The canopy covers the electronics hub of a crop spraying drone and comes off for service; 200 are needed a year. Heights are from the plane of the six arm axes. A lower shell ends 1 mm below that plane, twelve-sided and 342 mm across flats, and a foam strip fills a 2 mm seam. Arms of 40 mm leave through alternate flats at 0, 60, 120 degrees and so on, in rubber collars 46 mm across. Three lugs at 90, 210 and 330 degrees, tapped M4, have faces 166.7 mm from the centre and 35 mm up, leaning inward by 4 degrees; thumb screws enter square to them. The hub's top plate, 326 mm across flats, lies 30 mm up, its screw heads reach 34 mm and the lugs 40 mm. Rotor wash, sun, spray and rinsing water act on the cover, and nothing limits it above.

The cover carries only wind and water, so a thin skin will do. At 200 a year an injection mould would not pay, and I vacuum form it with a wall of 1.9 mm. Plain ABS turns brittle in the sun, so the sheet is ABS with a co-extruded ASA cap, formed with the cap outward. The cap is opaque and shades the ABS behind it; the 1.9 mm includes it.

The lugs' 4 degree lean becomes the draft of all twelve walls, so the skin lies flat on the lugs and releases from its mould. Edges are rounded to 7 mm so that the sheet does not thin sharply there.

A flat lid of this width would drum in the wash. The top is therefore crowned to a 600 mm radius, with a raised middle panel between faceted wings that fall outward and shed water. The crown stands 75 mm above the arm axes.

The rim ends 1 mm above the arm plane, which leaves half of the seam. Six half-round openings of 46 mm fit over the collars, and three 4.5 mm holes take the thumb screws.

The part in CadQuery (millimetres):

```python
"""Canopy."""

from math import cos, radians, sin, tan
import cadquery as cq

ARMS = 6
ARM_Z = 503  # arm axes above the ground
CLEAR = {3: 3.4, 4: 4.5, 5: 5.5, 6: 6.6}
HUB_SIDES = 12
LOWER_T, UPPER_T = 3, 2
CLAMP_H = 56
DECK_Z = ARM_Z - CLAMP_H / 2  # top of the lower plate
BELLY_Z = DECK_Z - LOWER_T
ROOF_Z = ARM_Z + CLAMP_H / 2 + UPPER_T
SHELL_FLAT = 171  # centre to a flat, at the seam
SHELL_WALL = 1.9  # ABS with its ASA cap, which faces outward
SHELL_DRAFT = 4
SHELL_EDGE = 7
SEAM = 2
CROWN_Z, CROWN_R = 578, 600
RIDGE_FOOT, RIDGE_TOP = (90, 563), (77, 573)  # x and z of the flanks of the raised middle panel
WING_FACETS = (((90, 59, 563), (123, -123, 550), (169, 45, 550)), ((90, 59, 563), (169, 45, 550), (84, 150, 549)))
CORNER_FACETS = (((34, -102, 569), (70, -152, 550), (84, -70, 567)), ((0, 88, 572), (80, 72, 569), (45, 165, 549)))
ARM_WAY_D = 46
LUG_ANGLES = (90, 210, 330)
LUG_H = 10


def polar(radius, angle, z=0):
    return cq.Vector(radius * cos(radians(angle)), radius * sin(radians(angle)), z)


def hole(at, along, d, depth):
    """The cutter of a drilled hole; it starts 1 mm outside the surface."""
    return cq.Workplane(cq.Plane(at, normal=along)).workplane(offset=-1).circle(d / 2).extrude(depth + 1)


def shell_flat(z, inset=0):
    """From the centre to a flat of the shell at height z: it narrows both ways from the seam."""
    return SHELL_FLAT - inset - abs(z - ARM_Z) * tan(radians(SHELL_DRAFT))


WALL_NORMAL = cq.Vector(cos(radians(SHELL_DRAFT)), 0, sin(radians(SHELL_DRAFT)))  # of the canopy's flat that faces +x


def facet(points, side, inset):
    """The plane through three points, mirrored to that side, facing up and sunk by inset."""
    a, b, c = (cq.Vector(side * x, y, z) for x, y, z in points)
    normal = (b - a).cross(c - a).normalized()
    if normal.z < 0:
        normal = -normal
    return cq.Plane(a - normal * inset, normal=normal)


def above(plane):
    """A block that fills the space above a plane."""
    return cq.Workplane(plane).rect(4 * SHELL_FLAT, 4 * SHELL_FLAT).extrude(4 * SHELL_FLAT)


def drum_corners(z):
    """Centres of the round edges of the canopy at this height."""
    step = 360 / HUB_SIDES
    flat = SHELL_FLAT - SHELL_EDGE / WALL_NORMAL.x - (z - ARM_Z) * tan(radians(SHELL_DRAFT))
    return [polar(flat / cos(radians(step / 2)), step * (k + 0.5), z) for k in range(HUB_SIDES)]


def drum():
    """The tapered twelve-sided block between the belly and the crown."""
    low, high = drum_corners(BELLY_Z), drum_corners(CROWN_Z)
    outlines = [low, high] + [[low[k - 1], low[k], high[k], high[k - 1]] for k in range(HUB_SIDES)]
    faces = [cq.Face.makeFromWires(cq.Wire.makePolygon(points, close=True)) for points in outlines]
    return cq.Workplane(obj=cq.Solid.makeSolid(cq.Shell.makeShell(faces)))


def wing_room(points, side, inset):
    """What lies above a wing facet and outside the middle panel's flank."""
    (foot_x, foot_z), (top_x, top_z) = RIDGE_FOOT, RIDGE_TOP
    flank = ((foot_x, 0, foot_z), (foot_x, 1, foot_z), (top_x, 0, top_z))
    return above(facet(points, side, inset)).intersect(above(facet(flank, side, inset)))


def canopy_form(inset, low):
    """The solid under the canopy's skin, from height low: a crowned middle panel between two faceted wings."""
    crown = cq.Workplane("XZ", origin=(0, 0, CROWN_Z - CROWN_R)).sphere(CROWN_R - SHELL_EDGE)
    form = drum().intersect(crown)
    for side in (1, -1):
        for points in CORNER_FACETS:
            form = form.cut(above(facet(points, side, SHELL_EDGE)))
        for points in WING_FACETS:
            form = form.cut(wing_room(points, side, SHELL_EDGE))

    # grow the core with round edges and fill the outer skin
    skins = form.solids().val().shell([], SHELL_EDGE - inset).Shells()
    outer = max(skins, key=lambda skin: skin.Area())
    grown = cq.Workplane(obj=cq.Solid.makeSolid(outer))
    return grown.intersect(above(cq.Plane((0, 0, low))))


def wall_hole(angle, z, d):
    """A hole square through the canopy's flat that faces that way."""
    return hole(polar(shell_flat(z), angle, z), -polar(WALL_NORMAL.x, angle, WALL_NORMAL.z), d, 2 * SHELL_WALL)


ARM_WAYS = [hole(polar(SHELL_FLAT, 60 * k, ARM_Z), -polar(1, 60 * k), ARM_WAY_D, 6) for k in range(ARMS)]
THUMB_SCREW_Z = ROOF_Z + LUG_H / 2 + SHELL_WALL * WALL_NORMAL.z
CANOPY_HOLES = [wall_hole(a, THUMB_SCREW_Z, CLEAR[4]) for a in LUG_ANGLES]

canopy = canopy_form(0, ARM_Z + SEAM / 2).cut(canopy_form(SHELL_WALL, ARM_Z))
for cutter in ARM_WAYS + CANOPY_HOLES:
    canopy = canopy.cut(cutter)

result = canopy
```
